- Function: joins a satellite receiver to the top of its mast.
- Measure from z = 0, the upper end of the mast tube, on its axis.
- Below: tube 32 mm outside and 28 mm inside.
- Above: the receiver has a 5/8-11 UNC socket, threaded 22 mm deep, in a round foot 24 mm across. It is screwed on by hand.
- A radio aerial 16 mm thick hangs down from the receiver, 49 mm off the axis.
- Worst load: 100 N pressed down on the receiver's edge, 82 mm off the axis.
- Stands in the field in all weathers, -25 to 55 °C.
- Yearly need: 3,000.

The weakest place is the root of the stud. The 100 N acts 82 mm off the axis and bends it with 8.2 N m. At the 12.8 mm groove where the thread runs out, that is 8,200 / (π x 12.8³ / 32) = 40 MPa, far below the yield of 6061-T6. So aluminium will do, turned from both ends of a bar and then threaded.

The stud is 20 mm long and stays short of the socket's 22 mm thread. The receiver therefore tightens on its foot and not on the stud's end. The groove is 4 mm wide and lets the foot come down flat.

The body is 32 mm across, flush with the mast, and 36 mm long. Its last 6 mm taper to 26 mm, just wider than the receiver's foot. It stays well inside the hanging aerial.

A spigot of 27.88 x 22 mm enters the tube with 0.06 mm all round for adhesive, and the shoulder above it carries the load down.

CAD program (CadQuery, mm):

```python
"""Mast adapter."""

import cadquery as cq

SURVEY_D = 15.875
SURVEY_STUD = 20
MAST_D = 32
MAST_WALL = 2
MAST_SPIGOT = 22
ADAPTER_L = 36

SURVEY_RELIEF = (12.8, 4)

MAST_SPIGOT_R = MAST_D / 2 - MAST_WALL - 0.06
ADAPTER_TOP = [
    (SURVEY_D / 2 - 1.6, ADAPTER_L + SURVEY_STUD),
    (SURVEY_D / 2, ADAPTER_L + SURVEY_STUD - 1.6),
    (SURVEY_D / 2, ADAPTER_L),
    (MAST_D / 2 - 3, ADAPTER_L),
    (MAST_D / 2, ADAPTER_L - 6),
    (MAST_D / 2, 0),
]
ADAPTER_SPIGOT = [
    (MAST_SPIGOT_R - 1, -MAST_SPIGOT),
    (MAST_SPIGOT_R, 1 - MAST_SPIGOT),
    (MAST_SPIGOT_R, 0),
]

adapter = (
    cq.Workplane("XZ")
    .polyline([(0, -MAST_SPIGOT), *ADAPTER_SPIGOT, *ADAPTER_TOP[::-1], (0, ADAPTER_L + SURVEY_STUD)])
    .close()
    .revolve(360, (0, 0, 0), (0, 1, 0))
)

d, wide = SURVEY_RELIEF
relief = cq.Workplane("XY").workplane(offset=ADAPTER_L).circle(d).circle(d / 2).extrude(wide)

result = adapter.cut(relief)
```
